Two upright plates carry the axle of a wooden toy robot. This piece ties them together above the axle and keeps their bearing holes in line. Children will also pick the toy up by it.

- Plates: inner faces 74 mm apart, each 2.5 mm thick, with a slot 7.2 wide and 2.7 high at the same height on both.
- Hardware: one 2.3 × 6 mm self-tapping screw per end, driven from outside through the slot, with a 4.5 mm flange.
- Room: a neck stands 15.5 mm in front of the slots' centre line; a gear turns about 5 mm below the slots.
- Load: the whole toy, about 110 g, lifted at mid-span.
- Taken apart and rebuilt by hand, without glue.
- 100,000 a year.

A strip of 2.5 mm plywood fits the slots directly, and a laser cuts its outline and slits together. The strip is 74 mm long between shoulders, so the shoulders and not the screws set the distance between the plates.

It is 12 mm wide: the 7 mm tab plus a 2.5 mm shoulder on each side. Lifted in the middle, it sees 1.1 N × 74 / 4 = 20 N mm on a section modulus of 12 × 2.5² / 6 = 12.5 mm³, or 1.6 MPa, which is little for plywood. It stays well behind the neck.

The tabs are 2.4 mm long, 0.1 less than the plates' thickness, so that the flange pulls the plate against the shoulders. The 1.6 mm slit in each tab goes 4 mm past the shoulder, which gives the 6 mm screw its full length to bite and 0.5 mm at the tip.

CAD program (FreeCAD, mm):

```python
"""Top bar."""

import FreeCAD as App
import Part
from FreeCAD import Vector

PLY = 2.5
TAB_L = PLY - 0.1  # ends short of the far face, so that the screw's head clamps the slotted plate
TAB_W = 7
SLIT_W = 1.6
LONG_SCREW = 6
TIP_ROOM = 0.5
FRAME_W = 74
BAR_D = 12


def slit_tab(width, screw, slits=(0,)):
    """A tab that stands out toward -Y from an edge on the X axis, and the slits that its screws bite into."""
    tab = Part.makeBox(width, TAB_L, PLY, Vector(-width / 2, -TAB_L, 0))
    slit = Part.makeCompound(
        [Part.makeBox(SLIT_W, screw + TIP_ROOM, PLY, Vector(x - SLIT_W / 2, -PLY, 0)) for x in slits]
    )
    return tab, slit


tab, slit = slit_tab(TAB_W, LONG_SCREW)
bar = Part.makeBox(FRAME_W, BAR_D, PLY, Vector(-FRAME_W / 2, -BAR_D / 2, 0))
for side in (-1, 1):
    place = App.Placement(Vector(side * FRAME_W / 2, 0, 0), App.Rotation(Vector(0, 0, 1), side * 90)).toMatrix()
    bar = bar.fuse(tab.transformed(place)).cut(slit.transformed(place))

result = bar.removeSplitter()
Part.show(result)
```
